The drone's electronics sit between two flat hub plates, and we need to close the gaps between its arms against spray and dirt. Design the closure for one gap; we need 700 a year.

The plates are 2 mm thick, with 46 mm between them. Each has two slots, 20.2 mm long and 1.7 mm wide, in line with each other, 56 mm apart from centre to centre. The upper pair stands straight above the lower. Midway between the slots a 6 mm post joins the plates, its nearest surface 0.75 mm inward of the slots' centre line. The arm brackets to left and right leave 115.8 mm.

It carries no flight load, only the push of a hand. The top plate goes on last, from above, over all the closures at once, so they have to find their slots easily.

Nothing here needs a bend or a screw, so the wall is one flat piece of 1.5 mm 6061 sheet, laser-cut and anodised. The sheet has 0.2 mm of play in the slots.

Two 20 mm tabs run the full height, 49.8 mm in all. They fill the slots. The wall drops until its edge rests on the lower plate; the tabs then stand 0.05 mm proud under that plate, too little to catch on, and end 0.25 mm short of the upper plate's outer face. Their corners are chamfered by 0.8 mm, which leads them in along the slots when the top plate comes down over every wall together. Across the sheet there is only 0.1 mm a side, so both faces of the tabs' upper ends have a bevel of 0.4 mm, filed before anodising: an upright wall then finds slots that lie up to 0.5 mm off. The bevelled ends must go up. While a wall stands loose in the lower slots it can lean outward by almost 5 mm at the top, more than any bevel on this sheet could catch. At assembly, a strip of tape over the post, near its top and stuck to the wall on both sides of it, therefore holds each wall upright until the plate is on. The tape stays inside. Once that plate is screwed on, the wall can't leave.

Between the tabs the sheet is 45.7 mm high, so it never holds the plates apart. It is 115 mm wide and leaves about 0.4 mm at each bracket. That keeps out splashes but is no seal. The post behind its middle takes the push of a hand.

The model, in OpenSCAD:

```openscad
// Side wall, drawn lying flat: y is its height, from the lower plate's upper face, and the post touches the face at z = 0.

$fn = 96;

PLATE_T = 2;
HUB_H = 46;
WALL_W = 115;
WALL_T = 1.5;
TAB_W = 20;
TAB_X = 28;
TAB_LEAD = 0.8;
TAB_BEVEL = 0.4;  // filed on both faces of the tabs' upper ends

TAB_H = HUB_H + 2 * PLATE_T - 0.2;
TAB_TOP = (HUB_H + TAB_H) / 2;
eps = 0.01;

module tab() {
    hull() {
        square([TAB_W - 2 * TAB_LEAD, TAB_H], center = true);
        square([TAB_W, TAB_H - 2 * TAB_LEAD], center = true);
    }
}

module outline() {
    translate([0, HUB_H / 2]) {
        for (x = [-TAB_X, TAB_X])
            translate([x, 0]) tab();
        square([WALL_W, HUB_H - 0.3], center = true);
    }
}

// Wedge along x that bevels the upper ends at z = 0
module bevel_cutter() {
    rotate([90, 0, 90])
        linear_extrude(height = WALL_W, center = true)
            polygon([
                [TAB_TOP - TAB_BEVEL - eps, -eps],
                [TAB_TOP + eps, -eps],
                [TAB_TOP + eps, TAB_BEVEL + eps]
            ]);
}

difference() {
    linear_extrude(height = WALL_T) outline();
    bevel_cutter();
    translate([0, 0, WALL_T]) mirror([0, 0, 1]) bevel_cutter();
}
```
